- Ends the upstroke of a hand pump, and so fixes the volume drawn. It also steadies the sleeve that the user holds. Datum: the shoulder near the top of the pump's fixed guard tube.
- Guard: 19 mm outside; above the shoulder an M16 × 1 thread, 7 mm long. Two opposite notches in the shoulder are 1.3 mm wide and 0.4 mm deep.
- Volume stop: rises with the sleeve and strikes from below, 13 mm wide, starting 10 to 11 mm off the axis, with up to 30 N.
- Sleeve: six straight ribs on a 31.6 mm circle slide and turn round this part.
- It is fitted from above, down inside the sleeve, whose 35 mm mouth is 21 mm up. Later a seat fills that mouth down to 9 mm.
- Worst side force, sleeve raised: 20 N × 143 / 16 = 179 N.
- Steam at 121 °C; 20,000 a year.

- **Shape:** a shallow dish with a threaded hub, injection moulded in autoclavable PP. Floor, hub and rim are all about 2 mm thick or less, where a solid ring 7 mm high would sink and lose its flat stop face.
- **Stop face:** the floor is 2.2 mm thick and reaches 31 mm across, 6 mm beyond the guard. The 30 N acts up to 3.1 mm outside the hub. Over the stop's 13 mm width that bends the floor with 93 / 10.5 = 9 MPa, not counting the rim's help.
- **Running face:** the rim is 7 mm high and has 0.3 mm a side in the sleeve's ribs. How it bears 179 N on one or two ribs is to be tested.
- **Fixing:** the full 7 mm of M16 × 1 is used. Two 0.3 mm pips under the hub click into the guard's notches, to keep a turning sleeve from undoing it.
- **Key:** two 2.5 mm holes take a pin key from above, since fingers cannot grip the ring inside the sleeve.

The model, in FreeCAD:

```python
"""Stop ring."""

import FreeCAD as App
import Part
from FreeCAD import Vector

GUARD_D = 19
RING_R, RING_H, RING_SCREW, PIP_D, PIP_H = 15.5, 7, 16, 1.2, 0.3
FLOOR_Z = 2.2


def spin(*points):
    """Revolves an (r, z) profile about the Z axis."""
    corners = [Vector(r, 0, z) for r, z in points]
    profile = Part.Face(Part.makePolygon(corners + corners[:1]))
    return profile.revolve(Vector(0, 0, 0), Vector(0, 0, 1), 360)


ring = spin((RING_SCREW / 2, 0), (RING_R, 0), (RING_R - 0.1, RING_H), (RING_R - 1.5, RING_H), (RING_R - 1.7, FLOOR_Z),
            (RING_SCREW / 2 + 2.1, FLOOR_Z), (RING_SCREW / 2 + 2, RING_H), (RING_SCREW / 2, RING_H))

# round both corners of the groove's floor
floor_edges = [e for e in ring.Edges
               if isinstance(e.Curve, Part.Circle) and abs(e.CenterOfMass.z - FLOOR_Z) < 1e-4]
ring = ring.makeFillet(0.5, floor_edges)

hole_x = (RING_R + RING_SCREW / 2 + 0.4) / 2
for x in (-hole_x, hole_x):  # for a pin key; air passes here
    ring = ring.cut(Part.makeCylinder(1.25, RING_H + 2, Vector(x, 0, -1)))

pip_y = (RING_SCREW + GUARD_D) / 4
for y in (-pip_y, pip_y):  # pips that click into the guard as the ring comes tight
    ring = ring.fuse(Part.makeCone(PIP_D / 2 - PIP_H, PIP_D / 2, PIP_H, Vector(0, y, -PIP_H)))

result = ring.removeSplitter()
Part.show(result)
```
